- Keeps chips and fingers out of the cam pocket in the top of a three-jaw gripper.
- It lies in a round seat, 26.2 mm across and 1.5 mm deep, and may not stand above it. Heights are from the seat's floor.
- Three jaws slide radially through it at 90, 210 and 330°. Each is 7.98 mm wide in an 8.06 mm slot, and its inner end comes in to radius 7.9 and goes out to 12.2.
- A moving cam rises to 0.3 mm below the seat's floor.
- M2 threads wait at 30, 150 and 270°, radius 9.7, for ISO 7046 M2 × 5 countersunk screws, heads 3.7 mm across.
- It carries no working load, but gets scratched, wiped and knocked by parts.
- 3,000 a year.

With no load to carry, the cover only has to stay flat, flush and clean. Stainless 304 sheet, 1.5 mm thick, fills the seat's depth and needs no coating that could scratch off. Ordinary sheet can run some hundredths over and would then stand proud, so it is ordered at 1.4 to 1.5 mm. The outline is laser cut, then the holes are drilled and countersunk in a jig and the face is polished.

The disc is 26 mm across, 0.1 mm clear of the seat all round. Three open notches let the jaws through. They are 8.36 mm wide, a little wider than the slots, so the body guides the jaws and the cover never touches them. Each notch starts at radius 7.5, 0.4 mm inside a closed jaw.

The cover shuts the pocket only while the jaws are closed. Open, each jaw leaves a gap of 4.7 × 8.36 mm in its notch, where chips can get in and a fingertip can be nipped as the jaw returns. No cover that lets the jaws close can fill this gap. Before the gripper works among chips it needs a shield over the jaws, and the air must be shut off and vented before hands come near. The shield can't be part of this cover, which may not stand above its seat and has the cam 0.3 mm below it. So with the jaws open the cover misses its need, and the lead engineer has to choose. Either the gripper gets three shield plates, one carried by each finger just above the cover, 8.4 mm wide and reaching 5 mm inward from the jaw's end. They would overlap the cover by 0.3 mm when open and end at radius 2.9 when closed, short of radius 2.4, where they would meet. Or the gripper is sold for clean work only, with the gap stated in its manual. The rule to vent the air stays either way, as the plates close on each other too.

The screw holes are 2.4 mm with a 4.4 mm countersink, larger than the head, so the screws sit about 0.2 mm below the surface. The countersink is 1 mm deep and leaves 0.5 mm of straight hole under it. The underside is plain, because the cam comes within 0.3 mm.

CAD program (OpenSCAD, mm):

```openscad
// Cover.

$fn = 96;
eps = 0.01;

JAW_ANGLES = [90, 210, 330];
BOLT_ANGLES = [30, 150, 270];
JAW_W = 7.98;
SLIDE_PLAY = 0.08;  // the coats take 0.03; ground jaws are graded and paired with their coated slots to 0.03 to 0.05
SLOT_W = JAW_W + SLIDE_PLAY;
JAW_INNER_R = 7.9;
COVER_D = 26;
NOTCH_SIDE_GAP = 0.15;
NOTCH_END_GAP = 0.4;
COVER_T = 1.5;
NOTCH_W = SLOT_W + 2 * NOTCH_SIDE_GAP;
NOTCH_R = JAW_INNER_R - NOTCH_END_GAP;
NOTCH_FILLET = 0.4;
SCREW_R = 9.7;
SCREW_HOLE_D = 2.4;
SCREW_SINK_D = 4.4;

module notch() {
    translate([NOTCH_R, -NOTCH_W / 2])
        offset(r = NOTCH_FILLET)
            offset(delta = -NOTCH_FILLET)
                square([COVER_D / 2, NOTCH_W]);
}

// 90 degree countersink, its rim at z = 0
module screw_hole() {
    hole_r = SCREW_HOLE_D / 2;
    sink_r = SCREW_SINK_D / 2;
    rotate_extrude()
        polygon([
            [0, -COVER_T - eps],
            [hole_r, -COVER_T - eps],
            [hole_r, hole_r - sink_r],
            [sink_r + eps, eps],
            [0, eps]
        ]);
}

difference() {
    linear_extrude(height = COVER_T)
        difference() {
            circle(d = COVER_D, $fn = 192);
            for (a = JAW_ANGLES)
                rotate(a) notch();
        }
    for (a = BOLT_ANGLES)
        rotate([0, 0, a])
            translate([SCREW_R, 0, COVER_T])
                screw_hole();
}
```
